Drop-down cover that keeps knocks off a terminal's keys. Origin: middle of its underside; Y up, Z outward.
- It closes on a case rim of 208 x 130 mm, corners R9.5. The keys lie 3.8 mm below the rim.
- A 50 N push on the closed cover must not reach them.
- Friction hinge along the lower edge: axis at Y -65.25, Z 1.75; knuckles 127 long, radius 2.95. Its leaf lies under the cover, with 2.4 mm countersunk rivets at X ±18 and ±54, Y -56.75.
- The hinge holds 150 N mm, and the cover must stay at any angle. Pull, catch plate and leaf use up about 15 N mm.
- The pull is held by two M1.6 screws from below, at (±19, 54.5).
- Nothing on the outside should catch a sleeve near the hinge. 2,000 a year.

Weight and stiffness pull against each other here. In 1.5 mm 5052 aluminium the sheet weighs 107 g and turns the hinge with about 70 N mm. With the fittings that is well under 150. The same sheet in 1 mm steel would weigh about 208 g and reach some 135 N mm, which leaves nothing once the fittings are on.

For the knock, suppose that only a 70 mm strip spans the 130 mm from hinge to upper rim. Under 50 N it bends 1.7 mm, less than half of the 3.8 mm available, at about 62 MPa.

A flat sheet is therefore enough. It is laser cut to the rim's outline and powder coated, with no bend and no die. A notch 129 mm wide clears the knuckles by 1 mm at each end and 0.75 mm behind. Four countersinks set the rivets flush, and two 2 mm holes pass the pull's screws.

The part in FreeCAD (millimetres):

```python
"""Cover."""

import math

import FreeCAD as App
import Part
from FreeCAD import Vector

SHEET = 1.5
CASE_W = 208
CASE_H = 130
CASE_R = 9.5
PULL_SPAN = 38
PULL_Y = 54.5
PULL_HOLE = 2
HINGE_L = 127
PIN_R, LEAF_RELIEF = 1.75, 3.7
COVER_LINE = 8.5
HINGE_Y = -CASE_H / 2 + SHEET - PIN_R
HINGE_NOTCH = (HINGE_L + 2, 2 * LEAF_RELIEF, 0.8)
RIVET_HOLE = 2.5
RIVET_HEAD = 4.8
RIVET_ANGLE = 120
RIVET_XS = (-54, -18, 18, 54)


def rounded_plate(width, height, radius, y=0):
    """Plate of the sheet's thickness, centred on (0, y), with rounded corners."""
    box = Part.makeBox(width, height, SHEET, Vector(-width / 2, y - height / 2, 0))
    corners = [e for e in box.Edges if e.BoundBox.ZLength > SHEET / 2]
    return box.makeFillet(radius, corners)


cover = rounded_plate(CASE_W, CASE_H, CASE_R)
cover = cover.cut(rounded_plate(*HINGE_NOTCH, y=HINGE_Y))  # notch for the knuckles

for x in (-PULL_SPAN / 2, PULL_SPAN / 2):
    cover = cover.cut(Part.makeCylinder(PULL_HOLE / 2, SHEET, Vector(x, PULL_Y, 0)))

head_depth = RIVET_HEAD / 2 / math.tan(math.radians(RIVET_ANGLE / 2))
for x in RIVET_XS:
    y = HINGE_Y + COVER_LINE
    hole = Part.makeCylinder(RIVET_HOLE / 2, SHEET, Vector(x, y, 0))
    head = Part.makeCone(0, RIVET_HEAD / 2, head_depth, Vector(x, y, SHEET - head_depth))
    cover = cover.cut(hole.fuse(head))

result = cover
Part.show(result)
```
